- Presses a flat mica heater against the underside of a heating plate, evenly enough that no spot overheats.
- Datum: the heater's centre. The heater is 100 x 72 x 2 mm and reaches 180 °C.
- M3 threads in the heating plate at (±32, ±16).
- Passing through: a sensor at the centre, 7 mm across its corners; a terminal block at (10, -29), 22 x 12 mm; and a cut-out at (-15, -44) with a hexagon 18.7 mm across its corners, which may come tight at any angle.
- Below lies an insulating sponge, lightly squeezed.
- The assembly shakes at up to 1,500 rpm on a 2 mm circle.
- 1,500 a year.

Mica is brittle and must be backed over nearly its whole area, so the plate repeats the heater's 100 x 72 mm outline. At 180 °C, plating on mild steel would be one more thing to go wrong; 304 stainless needs none. A flat 1.5 mm blank comes off the laser finished except for tumbling.

Four 3.4 mm holes take the screws, and a 12 mm hole clears the sensor. The terminal block gets a notch from the front edge, 26 mm wide, which leaves 2 mm on each side. The cut-out's hexagon may stop at any angle, so its relief is round, 21 mm across, and clears the corners by more than 1 mm. It bites only 2.5 mm into the front edge, and 5 mm of metal stays between it and the notch.

The part in CadQuery (millimetres):

```python
"""Pressure plate."""

import cadquery as cq


def corners(x, y):
    return [(-x, -y), (x, -y), (x, y), (-x, y)]


HEATER_W = 100
HEATER_D = 72
PRESSURE_T = 1.5
HEATER_SCREWS = corners(32, 16)
TERMINAL_AT = (10, -29)
CUTOUT_AT = (-15, -44)
SENSOR_HOLE = 12
CUTOUT_ROOM = 21  # the cut-out's hexagon comes tight at any angle


plate = (
    cq.Workplane("XY")
    .box(HEATER_W, HEATER_D, PRESSURE_T, centered=(True, True, False))
    .edges("|Z")
    .fillet(3)
)

holes = (
    cq.Workplane("XY")
    .circle(SENSOR_HOLE / 2)
    .pushPoints(HEATER_SCREWS)
    .circle(1.7)
    .extrude(PRESSURE_T)
)

cutout = (
    cq.Workplane("XY")
    .pushPoints([CUTOUT_AT])
    .circle(CUTOUT_ROOM / 2)
    .extrude(PRESSURE_T)
)

terminal = (
    cq.Workplane("XY")
    .center(TERMINAL_AT[0], -HEATER_D / 2)
    .rect(26, 30)
    .extrude(PRESSURE_T)
    .edges("|Z")
    .fillet(2)
)

result = plate.cut(holes).cut(cutout).cut(terminal)
```
